- Holds the gearmotor of a robot arm's joint true to its strain-wave reducer, and supports the joint's far side.
- Datum: z = 0 at the reducer's output face, z toward the motor.
- Reducer case ends at z = 26: 54 mm across, bore 26.4, four M3 on a 47 mm circle. Inside the bore its turning parts reach z = 25, and this part must stay clear of them.
- Gearmotor: 22 across, 50 long, pilot 10, three M2 on a 17 mm circle. Its shaft is 15 long and must end at z = 17. A plug adds 3 mm behind.
- The reducer's wave generator goes onto the shaft once the motor is in.
- Far bearing: bore 30, from z = 67 to 71. In one joint of the three it is left out.
- A pressed cap, with a spigot of 26.29, shuts the rear against dust.
- Swinging the arm sideways tips the joint with up to 11 N m.
- Six a year.

One turned piece does three jobs on one axis, so reducer, motor and bearing line up without adjustment. It is 6061 bar, and the screw holes are drilled in a jig.

A spigot of 26.36 centres the 54 mm flange in the reducer. It is only 0.8 long, so it ends at z = 25.2, 0.2 clear of the turning parts. The shaft's end at z = 17 puts the motor's face at 32, against a 3 mm wall with a 10 mm hole for the pilot.

Behind the flange the outside is 30.01, the far bearing's seat. The tipping moment acts between the reducer's own bearing, near z = 10, and this one at 69: 11 / 0.059 = 186 N. At the flange that bends the can with 186 × 40 / 1,109 mm³ = 7 MPa, so the wall of 1.9 mm is ample.

The bore is 26.2 to suit the cap and leaves air round the motor. The can ends at z = 85, level with the plug's end. Past the bearing it narrows to 29, so the ring slides on freely.

The model, in build123d:

```python
"""Motor can. Centres a gearmotor on its reducer, and is the joint's second journal"""

import functools
from collections import namedtuple
from math import acos, cos, radians, sin, tan
from build123d import *

SLIP = 0.04
K5 = 0.01
CLEAR = {2: 2.4, 2.5: 2.9, 3: 3.4, 4: 4.5, 5: 5.5}
Bearing = namedtuple("Bearing", "bore outside width land")
B6706 = Bearing(30, 37, 4, 32.6)
Motor = namedtuple("Motor", "head motor tail pilot shaft reach screw screws circle socket", defaults=[0])
ARM_MOTOR = Motor((22, 16), (21.8, 24), (21, 10), 10, 4, 15, 2, 3, 17)
MOTOR_WALL, CAN_BORE = 3, 26.2
REDUCER_FLANGE = 54
REDUCER_L = 26
REDUCER_CIRCLE = 47
OUTPUT_D = 26
ARM_MOTOR_AT = 32
MOTOR_CAN_END = 85
YOKE_W = 66
JOINT_MID = YOKE_W / 2 + 1
X, Y, Z = Vector(1, 0, 0), Vector(0, 1, 0), Vector(0, 0, 1)


def at(x=0, y=0, z=0, way=Z, side=None):
    """A place whose z points along way."""
    return Location(Plane((x, y, z), x_dir=side or (Y if abs(way.X) > 0.99 else X - way * way.X), z_dir=way))


def polar(r, angle, centre=(0, 0)):
    return centre[0] + r * cos(radians(angle)), centre[1] + r * sin(radians(angle))


def ring(circle, count, z, way=Z, start=0):
    """Places evenly spaced on a bolt circle."""
    return [at(*polar(circle / 2, start + k * 360 / count), z, way) for k in range(count)]


def chain(corners):
    """Lines and arcs (start, middle or None, end) round corners: (a, b), (a, b, radius) or (a, b, -chamfer)."""
    turns = []
    for before, corner, after in zip(corners[-1:] + corners[:-1], corners, corners[1:] + corners[:1]):
        p, size = Vector(*corner[:2]), corner[2] if len(corner) > 2 else 0
        u, v = (Vector(*before[:2]) - p).normalized(), (Vector(*after[:2]) - p).normalized()
        half = acos(u.dot(v)) / 2
        back = size / tan(half) if size > 0 else -size
        turns.append((p + u * back, p + (u + v).normalized() * (size / sin(half) - size) if size > 0 else None, p + v * back))
    joined = [s for a, b in zip(turns, turns[1:] + turns[:1]) for s in (a, (a[2], None, b[0]))]
    return [s for s in joined if (s[2] - s[0]).length > 1e-6]


def bounded(segments):
    edges = [Edge.make_line(a, b) if middle is None else Edge.make_three_point_arc(a, middle, b) for a, middle, b in segments]
    face = Face(Wire(edges))
    return face if face.normal_at().Z > 0 else -face


def outline(*corners):
    return bounded(chain(list(corners)))


def halved(section):
    """A turned section is listed as (diameter, z, radius or -chamfer)."""
    return [(d / 2, *rest) for d, *rest in section]


def turned(section, mode=Mode.ADD, place=Location()):
    revolve(place * (Plane.XZ * outline(*halved(section))), Axis(place), mode=mode)


Bore = namedtuple("Bore", "kind place d depth through mouth")
hole_table = []


def sink(kind, places, d, depth, through, mouth, section):
    hole_table.extend(Bore(kind, place, d, depth, through, mouth) for place in places)
    tool = Solid.revolve(Plane.XZ * outline(*halved([(0, 0), *section, (0, section[-1][1])][: len(section) + 1 + (section[-1][0] > 0)])), 360, Axis.Z)
    add([place * tool for place in places], mode=Mode.SUBTRACT)


def drilled(places, d, depth, counterbore=None, countersink=None):
    """Through holes."""
    mouth = [(d, 0)]
    if counterbore:
        mouth = [(counterbore[0], 0), (counterbore[0], -counterbore[1]), (d, -counterbore[1])]
    if countersink:
        mouth = [(countersink, 0), (d, (d - countersink) / 2)]
    sink("drill", places, d, depth, True, counterbore or countersink, [*mouth, (d, -depth)])


def face_screws(motor, z, way=Z, centre=(0, 0)):
    """The places of a gearmotor's face screws."""
    return [Pos(*centre) * p for p in ring(motor.circle, motor.screws, z, way, 180 / motor.screws)]


AXLE_D = B6706.bore + K5
REDUCER_SCREWS = functools.partial(ring, REDUCER_CIRCLE, 4, start=45)
MOTOR_CAN_SECTION = [(22, REDUCER_L - 0.8), (OUTPUT_D + 0.4 - SLIP, REDUCER_L - 0.8, -0.3), (OUTPUT_D + 0.4 - SLIP, REDUCER_L), (REDUCER_FLANGE, REDUCER_L, -0.3), (REDUCER_FLANGE, REDUCER_L + 3, -0.3),
                     (AXLE_D, REDUCER_L + 3, 1), (AXLE_D, JOINT_MID + YOKE_W / 2 + 5), (29, JOINT_MID + YOKE_W / 2 + 7), (29, MOTOR_CAN_END, -0.3), (CAN_BORE, MOTOR_CAN_END, -0.3), (CAN_BORE, ARM_MOTOR_AT),
                     (ARM_MOTOR.pilot, ARM_MOTOR_AT), (ARM_MOTOR.pilot, ARM_MOTOR_AT - MOTOR_WALL), (22, ARM_MOTOR_AT - MOTOR_WALL)]

with BuildPart() as p:
    turned(MOTOR_CAN_SECTION)
    drilled(REDUCER_SCREWS(REDUCER_L, -Z), CLEAR[3], 3)
    drilled(face_screws(ARM_MOTOR, ARM_MOTOR_AT - MOTOR_WALL, -Z), CLEAR[2], MOTOR_WALL)

result = p.part
```
